Fifty times a year we need the removable back of an indoor cleaning robot, which covers an electronics rack between 300 and 712 mm above the floor. Its surface leans forward: on the middle line it lies 338 mm behind the machine's axis at a height of 230 mm, 309 at 450, 276 at 650 and 257 at 780. It starts above a slit at 255 mm and ends under a hood whose edge is at 772 mm. Up to 452 mm the side panels begin 145 mm from the middle; above that, dark trims lie 4.2 mm under the surface. Four M5 threads wait behind it, about 86 mm from the middle, at 290 and 728 mm. A 120 mm wide hinge passes its top edge down to 750 mm. It carries a 22 mm stop button at 690 mm, 25° round from the back, and must let the rack's heat out by natural draught.

A large, shallow, curved cover at this volume suits vacuum forming: 4 mm ABS, routed, drilled and painted. It comes off with four M5 screws through 5.5 mm holes, which gives access to the rack.

Below 457 mm it is 288 mm wide and leaves 1 mm to each side panel. The step at 457 mm lies 5 mm above the panels because of its 4.5 mm inside radius: only 2 mm above them, this would pass their square upper corners by 0.2 mm, which is too little for routed and painted sheet. Now the radius starts at 452.5 mm, just above these corners, and the full 1 mm remains. The dark trims lie behind the 5 mm gap. Above, it widens from 328 to a nominal 416 mm and laps over the trims. The upper corners are cut flat 192 mm behind the axis, so that the shell stands on them for trimming.

Six slots of 160 x 10 mm give about 95 cm². Three lie low, at 340 to 384 mm, and three high, at 600 to 644 mm, so that warm air rises past the rack and draws cool air in. A notch 126 mm wide clears the hinge by 3 mm a side. The top edge stops at 768 mm, 4 mm under the hood. The button's hole is 22.5 mm.

The part in CadQuery (millimetres):

```python
"""Rear shell."""

import math
import cadquery as cq

SKIN = [(230, -339, 338, 338, 0), (450, -337, 309, 321, 1), (650, -333, 276, 302, 3), (780, -327, 257, 284, 5), (860, -317, 246, 262, 5),
        (940, -286, 218, 217, 6), (1000, -238, 170, 167, 5), (1050, -174, 96, 107, 3), (1080, -103, 20, 44, 2)]
WALL = 4
SEAM = 1
SLIT_HIGH = 255
LEDGE = 452
HOOD_SEAM, HOOD_GAP = 770, 4  # the seam runs on round the back, so that the hood draws off its tool
SPINE, CHIN = 208, 145  # nominal half width of the shell's top, and how far from the middle the side panels begin
BACK_EDGE = [(164, LEDGE + 5), (196, 632), (SPINE, HOOD_SEAM - HOOD_GAP / 2)]  # the step's inside radius starts above the side panels' corners
BACK_FLAT = 192
ROUTED = 4.5  # least inside radius of a trimmed edge
BACK_VENT, BACK_VENT_Z = (160, 10), (340, 362, 384, 600, 622, 644)
STOP_BUTTON = (690, 25)
STOP_HOLE = 22.5
BACK_SCREWS = [(290, 15), (728, 17)]
DECK_T = 5
UPPER_Z = 745
UPPER_TOP = UPPER_Z + DECK_T
HINGE_LENGTH = 120
CLEAR = {3: 3.4, 4: 4.5, 5: 5.5, 6: 6.6, 8: 9}
SIDES = (-1, 1)


def skin_curves():
    run = [0]
    for a, b in zip(SKIN, SKIN[1:]):
        run.append(run[-1] + math.hypot(b[0] - a[0], b[3] - a[3]))
    return [cq.Edge.makeSpline([cq.Vector(*row[k:k + 3]) for row in SKIN], parameters=[s / run[-1] for s in run]) for k in (0, 2)]


CURVES = skin_curves()


def skin_point(t, degrees):
    """t runs from the lowest section (0) to the highest (1), the angle from the back round by +y."""
    (z, front, back), (_, half, full) = (curve.positionAt(t, mode="parameter").toTuple() for curve in CURVES)
    a = math.radians(degrees)
    swell = 1 + full / 200 * math.sin(2 * a) ** 2 * (1 + math.cos(a))
    return cq.Vector((front + back) / 2 + swell * (back - front) / 2 * math.cos(a), swell * half * math.sin(a), z)


def skin_normal(t, degrees):
    around = skin_point(t, degrees + 0.1) - skin_point(t, degrees - 0.1)
    up = skin_point(min(t + 0.001, 1), degrees) - skin_point(max(t - 0.001, 0), degrees)
    return around.cross(up).normalized()


def climb(below):
    """The t at which the skin stops being below something."""
    low, high = 0, 1
    while high - low > 1e-10:
        t = (low + high) / 2
        low, high = (t, high) if below(t) else (low, t)
    return low


def on_skin(z, degrees):
    """A place on the skin, its z axis pointing out."""
    t = climb(lambda t: skin_point(t, 0).z < z)
    out = skin_normal(t, degrees)
    return cq.Plane(origin=skin_point(t, degrees), xDir=cq.Vector(0, 0, 1).cross(out), normal=out)


def under_skin(t, degrees, depth):
    return skin_point(t, degrees) - skin_normal(t, degrees) * depth


def levelled(ring):
    return [cq.Vector(p.x, p.y, ring[0].z) for p in ring]


def lofted(rings):
    return cq.Solid.makeLoft([
        cq.Wire.assembleEdges([cq.Edge.makeSpline(ring, periodic=True, parameters=list(range(len(ring) + 1)))])
        for ring in rings
    ])


def skin(depth, sections=24, points=32):
    """The solid body that lies so deep under the outer face."""
    rings = [[under_skin(k / (sections - 1), 360 * j / points, depth) for j in range(points)] for k in range(sections)]
    return lofted([levelled(rings[0]), *rings[1:-1], levelled(rings[-1])])


def back_outline(reach):
    """The rear shell, seen along x (y, z), drawn out to a block."""
    neck = (CHIN - SEAM, BACK_EDGE[0][1])
    back = cq.Workplane("YZ", origin=(BACK_FLAT, 0, 0))
    block = (
        back.moveTo(0, SLIT_HIGH)
        .lineTo(neck[0], SLIT_HIGH)
        .lineTo(neck[0], neck[1] - ROUTED)
        .tangentArcPoint((neck[0] + ROUTED, neck[1]), relative=False)
        .lineTo(*BACK_EDGE[0])
        .threePointArc(BACK_EDGE[1], BACK_EDGE[2])
        .lineTo(0, BACK_EDGE[-1][1])
        .mirrorY()
        .extrude(reach)
    )
    vents = (
        cq.Workplane("YZ", origin=(BACK_FLAT, 0, 0))
        .pushPoints([(0, z) for z in BACK_VENT_Z])
        .slot2D(*BACK_VENT)
        .extrude(reach)
    )
    hinge = (
        cq.Workplane("YZ", origin=(BACK_FLAT, 0, HOOD_SEAM))
        .rect(HINGE_LENGTH + 6, 2 * (HOOD_SEAM - UPPER_TOP + 2))
        .extrude(reach)
        .edges("|X")
        .fillet(ROUTED)
    )
    return block.cut(vents).cut(hinge)


def drill(z, degrees, diameter):
    """A cylinder square through the wall."""
    return cq.Workplane(on_skin(z, degrees)).cylinder(4 * WALL, diameter / 2)


screws = cq.Workplane().newObject([drill(z, s * a, CLEAR[5]).val() for z, a in BACK_SCREWS for s in SIDES])

result = (
    back_outline(200)
    .intersect(cq.Workplane(obj=skin(0)))
    .cut(cq.Workplane(obj=skin(WALL)))
    .cut(screws)
    .cut(drill(*STOP_BUTTON, STOP_HOLE))
)
```
